- Job: tell a cable cover's lock whether the earth switch is closed, by joining the earth disc to an arm on the lock's shaft.
- Datum: earth disc's axis, x to the right, z up.
- Disc pin, 7.94 mm: from (29.6, −12.2) earthed to (29.6, 12.2) open.
- Arm pin, 8 mm: from (11.4, −286.2) to (11.4, −261.8).
- Room in depth: 9 mm, between a plate and the heads of other pins.
- Room sideways: a fixed bush of 22 mm diameter at (0, −128), pillars of 12 mm at (41.6, 24) and (41.6, −152), and a notch in the mechanism's floor, at z −231.5, from x 1.4 to 27.4.
- Load: small in use. Allow for one person's full 200 N along the link, in either direction, if someone forces the cover.
- Indoors, −5 to 40 °C; 1,000 operations.
- Make 2,400 a year.

Both pins move up by about 24.5 mm, so a straight strap with holes 274.6 mm apart is enough. It is 12 mm wide and passes the fixed bush by 3.2 mm in the open position, where it comes closest. Round eyes of 16 mm leave 3.9 mm of metal beside the holes. The upper eye passes the upper pillar by 2.8 mm in the open position, and the strap stays 4.5 mm or more from the notch's sides.

Buckling sets the thickness. At 3 mm the strap carries π² × 210,000 × 27 / 274.6² ≈ 740 N, against the 200 N of a forced cover. At 2 mm it would be 220 N, with nothing left for a slight bend.

The holes are 8.1 mm at the disc and 8.2 mm at the arm. That play does no harm, since the lock only has to tell one end of its swing from the other. So the holes need no bushes or reaming, and the link is laser-cut from galvanised sheet and used as cut.

CAD program (FreeCAD, mm):

```python
"""Ring lock link. The origin is the centre of the disc pin's hole, on one face; x runs to the arm pin's hole, z through the thickness."""

import math
import FreeCAD as App
import Part
from FreeCAD import Vector

SHAFT_X = (170, 565, 960)
THROW = 45
SOCKET_OFF, EARTH_Z = 155, 1019
PLATE_T = 3
LOCK_R = 32
LOCK_ANGLE = 180 + THROW / 2
LOCK_SHAFT_Z = 745
LOCK_ARM = 30
LOCK_ARM_ANGLE = -24


def polar(r, angle, about=(0, 0)):
    return (about[0] + r * math.cos(math.radians(angle)), about[1] + r * math.sin(math.radians(angle)))


# The axes and pins with the switch earthed, as (x, z) from the cabinet's left side and the floor
earth = (SHAFT_X[0] + SOCKET_OFF, EARTH_Z)
earth_throw = 180 - THROW
lock_shaft = (earth[0] - 16, LOCK_SHAFT_Z)
lock_link = polar(LOCK_R, LOCK_ANGLE + earth_throw, earth), polar(LOCK_ARM, LOCK_ARM_ANGLE, lock_shaft)

PIVOT_HOLE = 8
long = math.dist(*lock_link)
wide = 12
t = PLATE_T
holes = (PIVOT_HOLE + 0.1, PIVOT_HOLE + 0.2)
near_eye = 16
far_eye = 16

# Where the straight sides run into the eyes
near_x = math.sqrt((near_eye / 2) ** 2 - (wide / 2) ** 2)
far_x = long - math.sqrt((far_eye / 2) ** 2 - (wide / 2) ** 2)

a = Vector(near_x, -wide / 2, 0)
b = Vector(far_x, -wide / 2, 0)
c = Vector(far_x, wide / 2, 0)
d = Vector(near_x, wide / 2, 0)
outline = Part.Wire([
    Part.LineSegment(a, b).toShape(),
    Part.Arc(b, Vector(long + far_eye / 2, 0, 0), c).toShape(),
    Part.LineSegment(c, d).toShape(),
    Part.Arc(d, Vector(-near_eye / 2, 0, 0), a).toShape(),
])
link = Part.Face(outline).extrude(Vector(0, 0, t))

for x, hole in zip((0, long), holes):
    link = link.cut(Part.makeCylinder(hole / 2, t + 2, Vector(x, 0, -1)))

result = link
Part.show(result)
```
